- Holds the top of a drone's landing leg and bolts it to the frame. The leg must come out for transport or repair by loosening one screw.
- Datum: the leg's axis and its top end; z up along the leg, x outboard.
- Leg: carbon tube, 25 mm outside and 21 inside.
- Frame bracket: two cheeks, 14.2 mm apart, inboard of the leg. They end at x -16.3 and reach from z 0 to 45. Two M5 bolts cross them at x -23.5, z 7 and 27.
- A plastic cap with a 21.4 mm plug, 8 mm long, closes the top.
- Hard landing: about 1.2 kN straight up at the skid, 112 mm outboard of the bolts.
- Outdoors; 120 a year.

The landing load twists the socket on its two bolts: 1.2 kN x 112 mm = 134 N m. With the bolts 20 mm apart, each takes 6.7 kN. A tongue 14 mm thick fills the gap between the cheeks and keeps the pressure in the 5.1 mm holes to 94 MPa. Across the holes, the 32 mm tall tongue sees about 90 MPa at most, which 6061 bears.

The rest is a 30 mm round, 91 mm long, with a 25.25 mm bore that takes 58 mm of leg. Above it the bore narrows to 22 mm, which stops the leg and takes the cap's plug.

The carbon tube is clamped, not drilled. A 3 mm slit, 32 mm high, opens the lower end, and one M4 screw across a short lug closes it. Between lug and tongue the fin is milled away to save weight. The same section runs from end to end, so it is milled from both ends, then the fin from the side, and the slit last.

The model, in CadQuery:

```python
"""Leg socket. Its lower end stands on z = 0, so the leg's top end, from which the brief measures, lies at z = 58."""

import cadquery as cq

CLEAR = {3: 3.4, 4: 4.5, 5: 5.5}
BREAK = 0.5  # lead-in chamfers
TUBE_GAP = 0.25
LEG_D = 25
SOCKET_OD = 30
SOCKET_H = 91
SOCKET_DEPTH = 58
SOCKET_TOP_BORE = 22
FIN_W, FIN_FILLET, TONGUE_X, TONGUE_Z, SPINE_X = 14, 5.2, -30, 59, -16
LEG_BOLTS, LEG_BOLT_HOLE = [(-23.5, 65), (-23.5, 85)], 5.1
PINCH_X, PINCH_Z, PINCH_TIP, PINCH_H, SLIT_W, SLIT_H = -19.5, 10, -25, 20, 3, 32

socket = (
    cq.Workplane("XY")
    .circle(SOCKET_OD / 2)
    .extrude(SOCKET_H)
    .moveTo(TONGUE_X / 2, 0)
    .rect(-TONGUE_X, FIN_W)
    .extrude(SOCKET_H)
    .edges("|Z")
    .edges(cq.selectors.BoxSelector((-SOCKET_OD / 2, -FIN_W, 0), (-SOCKET_OD / 2 + 3, FIN_W, SOCKET_H)))
    .fillet(FIN_FILLET)
)

# parts the fin into a tongue and a pinch lug
relief = (
    cq.Workplane("XZ")
    .polyline([(-40, -1), (PINCH_TIP, -1), (PINCH_TIP, PINCH_H), (SPINE_X - 1, PINCH_H), (SPINE_X - 1, TONGUE_Z), (-40, TONGUE_Z)])
    .close()
    .extrude(FIN_W, both=True)
    .edges("|Y")
    .edges(cq.selectors.BoxSelector((PINCH_TIP - 1, -1, 0), (SPINE_X, 1, TONGUE_Z + 1)))
    .fillet(3.5)
)
slit = cq.Workplane("YZ").slot2D(2 * SLIT_H, SLIT_W, 90).extrude(TONGUE_X)
fin_side = cq.Workplane("XZ", origin=(0, -FIN_W / 2, 0))

result = (
    socket.cut(relief)
    .faces("<Z")
    .workplane(origin=(0, 0, 0))
    .cskHole(LEG_D + TUBE_GAP, LEG_D + TUBE_GAP + 2 * BREAK, 90, depth=SOCKET_DEPTH)
    .faces(">Z")
    .workplane(origin=(0, 0, SOCKET_H))
    .hole(SOCKET_TOP_BORE)
    .cut(slit)
    .copyWorkplane(fin_side)
    .pushPoints(LEG_BOLTS)
    .hole(LEG_BOLT_HOLE, FIN_W)
    .copyWorkplane(fin_side)
    .pushPoints([(PINCH_X, PINCH_Z)])
    .hole(CLEAR[4], FIN_W / 2)
    .copyWorkplane(fin_side)
    .pushPoints([(PINCH_X, PINCH_Z)])
    .hole(4, FIN_W)  # M4 beyond the slit
)
```
